Bare steel must not touch the winding of this small 24 V motor, so each of its eight stator slots needs a lining, 160,000 a year. The poles stand 45 degrees apart and are 1.5 mm wide; the backs of their shoes lie 6.6 mm from the axis and the yoke 8.75 mm. The stack is 28.8 mm long. The insulators on its ends stand on the poles, and over the edges of the linings they begin 0.4 mm beyond the stack. On each pole the coil reaches 1.96 mm from the pole's middle at the shoe. Neighbouring coils are to stand 1.7 mm apart, and the winding needle needs 1 mm of that. The windings are class B, 130 °C.

Thickness settles the process. A moulded wall of 0.6 mm on both poles would take another 0.8 mm from the 1.7 mm between the coils, and the needle would no longer pass. Polyester film of 0.19 mm does the job and bears class B heat.

Each liner is one strip, cut from the roll and folded hot at five bends with an inner radius of 0.2 mm. It runs behind one shoe, up the pole, along the yoke in two flats, and back down the next pole to the other shoe.

The flaps behind the shoes reach 2.1 mm from each pole's middle, a little past the coil's 1.96 mm, so no turn meets the shoe's edge. The strip is 29.6 mm long and stands 0.4 mm out of each end of the stack, up to the end insulators.

The part in CadQuery (millimetres):

```python
"""Slot liner. One strip of film, folded to the slot; its flaps wrap the backs of both shoes."""

from math import cos, radians, sin, tan
import cadquery as cq

SHEET = 0.36
STATOR_SHEETS = 80
STACK_L = STATOR_SHEETS * SHEET
POLES = 8
POLE_PITCH = 360 / POLES
POLE_W = 1.5
SHOE_BACK = 6.6
YOKE = 8.75
FILM_T = 0.19
FILM_R = 0.2
CUFF = 0.4  # a liner stands so far out of each end of the stack, and into the insulator
LINER_L = STACK_L + 2 * CUFF
LIP_W = 4.2


def turned(point, angle):
    x, y = point
    c, s = cos(radians(angle)), sin(radians(angle))
    return (x * c - y * s, x * s + y * c)


def slope(height, draft):
    return height * tan(radians(draft))


def slot_outline(*half):
    """The slot between two poles, from the corners of its half beside the pole on +x, up to the yoke."""
    yoke = half[-1][0]
    return [*half, (yoke, slope(yoke, POLE_PITCH / 2)), *[turned((x, -y), POLE_PITCH) for x, y in reversed(half)]]


def liner_section(off):
    """The corners of a slot liner, off from the iron: behind the shoe, up the pole, along the yoke, and back down the next pole."""
    return slot_outline((SHOE_BACK + off, LIP_W / 2), (SHOE_BACK + off, POLE_W / 2 + off), (YOKE - off, POLE_W / 2 + off))


outer, inner = liner_section(0), liner_section(FILM_T)
liner = cq.Workplane("XY").polyline([*outer, *reversed(inner)]).close().extrude(LINER_L)
for corners, radius in ((inner, FILM_R), (outer, FILM_R + FILM_T)):
    folds = [
        liner.edges(cq.selectors.NearestToPointSelector((x, y, LINER_L / 2))).val()
        for x, y in corners[1:-1]
    ]
    liner = liner.newObject(folds).fillet(radius)

result = liner
```
